A lift-out hatch closes the top deck of a low vehicle. This part supports the hatch flush with the deck, and joins the deck to four posts, which carry it together with the vehicle's shell.

Datum: the hatch's centre, x forward, and the deck's underside.
- Deck: 2 mm steel, opening 603 × 473, corner radius 56.5. A rim welded under its outer edge, at y = ±275 and x = −335 and 505, stands on the shell.
- Hatch: 2 mm steel, 600 × 470, corner radius 55. Ribs below it end at y = ±205; a clamp below its handle reaches x = 271.
- Posts: M5 threads on their axes at (290, ±78) and (−95, ±225). Their countersunk screws must not hold the hatch up.
- Two magnets, 6 in diameter and 3 high, hold the hatch at (0, ±225).
- Outward, a touchscreen's case starts at x = 342.
- A person may lean on the hatch's edge with 300 N. 200 a year.

The hatch and deck are equally thick, so a flat ring under the deck brings both level. I cut it in one piece from 4 mm S235.

The ring is 628 × 498 outside and 560 × 430 inside, 34 mm wide all round. Outward it laps 12.5 mm under the deck, enough for welding. Inward it gives the hatch a 20 mm landing. That still clears the rib ends by 10 mm and the handle's clamp by 9.

The screws set the thickness. The M5 countersinks are 2.85 mm deep, so 4 mm leaves 1.15 of straight hole below; 3 mm would leave 0.15, a knife edge under the screw's head. The four countersinks sit in the middle of the landing, straight over the posts, so a push on the hatch there goes directly down. Elsewhere the deck passes it on to the posts and to its rim, which lies within 39 mm of the opening at the sides and rear.

Two 6.4 mm holes take the magnets, glued in level with the top.

CAD program (CadQuery, mm):

```python
"""Ledge. Here the hatch's centre lies at x = -85, and z = 0 is the ring's lower face, 4 below the deck's underside."""

import cadquery as cq

HATCH_X = -85
HATCH_L = 600
HATCH_W = 470
HATCH_R = 55
LEDGE_T, LEDGE_IN, LEDGE_OUT = 4, 20, 14
MAGNET_D = 6
POSTS = [(x, side * y) for x, y in ((HATCH_X + (HATCH_L - LEDGE_IN) / 2, 78), (-180, (HATCH_W - LEDGE_IN) / 2)) for side in (-1, 1)]
SIDES = (-1, 1)  # right, left
CLEARANCE = {3: 3.4, 4: 4.5, 5: 5.5, 6: 6.6, 8: 9, 10: 11}
SUNK_HEAD = {4: 9, 5: 11.2}  # countersinks for ISO 10642
MAGNETS = [(HATCH_X, side * (HATCH_W - LEDGE_IN) / 2) for side in SIDES]

opening = (
    cq.Workplane("XY", origin=(HATCH_X, 0, 0))
    .rect(HATCH_L - 2 * LEDGE_IN, HATCH_W - 2 * LEDGE_IN)
    .extrude(LEDGE_T)
    .edges("|Z")
    .fillet(HATCH_R - LEDGE_IN)
)

ledge = (
    cq.Workplane("XY", origin=(HATCH_X, 0, 0))
    .rect(HATCH_L + 2 * LEDGE_OUT, HATCH_W + 2 * LEDGE_OUT)
    .extrude(LEDGE_T)
    .edges("|Z")
    .fillet(HATCH_R + LEDGE_OUT)
    .cut(opening)
    .faces(">Z")
    .workplane(origin=(0, 0, LEDGE_T))
    .pushPoints(MAGNETS)
    .hole(MAGNET_D + 2 * 0.2)
    .faces(">Z")
    .workplane(origin=(0, 0, LEDGE_T))
    .pushPoints(POSTS)
    .cskHole(CLEARANCE[5], SUNK_HEAD[5], 90)
)

result = ledge
```
